Four upright guides let a tugger's drive unit rise and fall 10 mm either way from its middle position. Each stands in a shallow milled seat on a carrier plate and slides in two 20 mm linear ball bushes, held in a sleeve 108 mm long. The sleeve's lower end meets the seat at full bump; at full droop its upper end meets a 28 mm washer on top of the guide. An emergency stop puts a tilting moment of 39 Nm on the foot of each guide and presses the bushes against it with up to 1 kN. The plate can be drilled and reached from below. Dust is light, and 1200 guides are needed a year.

Ball bushes run directly on the guide, so it needs a hard, ground surface, which is sold by the metre. I cut it from induction-hardened 20 h6 shaft and leave the running surface untouched. Only the ends are worked, and their threads sit in the soft core.

Length is the sleeve plus travel at both ends: 108 + 2 × 10 = 128 mm. Each end has an M8 thread 20 mm deep, one for the foot screw and one for the washer. A shoulder or flange at the foot would mean turning down thicker stock and grinding it again.

The flat foot stands the load. Its face bears from the plate's 9 mm screw hole out to a radius of 9.7 mm, and starts to gape when the moment exceeds the clamping force times (9.7² + 4.5²) / (4 × 9.7) = 2.95 mm. So 39 Nm asks for 13 kN of clamping. An M8 screw of class 8.8 gives about 17 kN at 25 Nm, which is enough, but it must be tightened with a torque wrench. Bending of the shaft there is about 50 MPa. The upper end has a 1 mm chamfer, so that it enters the bushes without knocking out balls, and the foot only 0.3 mm, to keep its seat wide.

The model, in build123d:

```python
"""Post."""

from build123d import *

CARRIER_Z = 175
CARRIER_T = 12
TRAVEL = 10
SPOT = 1
POST_D = 20
SLEEVE_L = 108
CARRIER_TOP = CARRIER_Z + CARRIER_T
POST_Z = CARRIER_TOP - SPOT
POST_TOP = POST_Z + SLEEVE_L + 2 * TRAVEL
PITCH = {3: 0.5, 4: 0.7, 5: 0.8, 6: 1, 8: 1.25, 10: 1.5, 12: 1.75}
POST_TAP = (8, 20)
CUT = Mode.SUBTRACT
DOWN = (Align.CENTER, Align.CENTER, Align.MAX)
PZ = (0, 0, 1)
NZ = (0, 0, -1)


def at(point, way=PZ):
    """A place whose z points the given way: out of a hole, or from a screw's tip to its head."""
    return Plane(point, z_dir=way).location


def bore(d, depth, places, mode=CUT):
    with Locations(*places):
        Cylinder(d / 2, depth, align=DOWN, mode=mode)


def tapped(size, depth, places):
    """Blind tapped holes; the drill goes three pitches further and leaves its point."""
    core, drilled = size - PITCH[size], depth + 3 * PITCH[size]
    bore(size, depth, places)
    bore(core, drilled, places)
    with Locations(*[p * Pos(0, 0, -drilled) for p in places]):
        Cone(0, core / 2, 0.3 * core, align=DOWN, mode=CUT)


def outline(corners, plane=Plane.XY):
    """A face through corners (x, y), (x, y, chamfer) or (x, y, -radius)."""
    with BuildSketch() as s:
        Polygon(*[c[:2] for c in corners], align=None)
        for x, y, size in (c for c in corners if len(c) == 3):
            corner = s.vertices().sort_by_distance((x, y, 0))[0]
            chamfer(corner, size) if size > 0 else fillet(corner, -size)
    return plane * s.sketch


def turned(corners, mode=Mode.ADD):
    """Revolves a half section of (radius, z) corners about z."""
    revolve(outline(corners, Plane.XZ), Axis.Z, mode=mode)


POST_L = POST_TOP - POST_Z
POST = [(0, 0), (POST_D / 2, 0, 0.3), (POST_D / 2, POST_L, 1), (0, POST_L)]

with BuildPart() as p:
    turned(POST)
    tapped(*POST_TAP, [at((0, 0, POST_L)), at((0, 0, 0), NZ)])

result = p.part
```
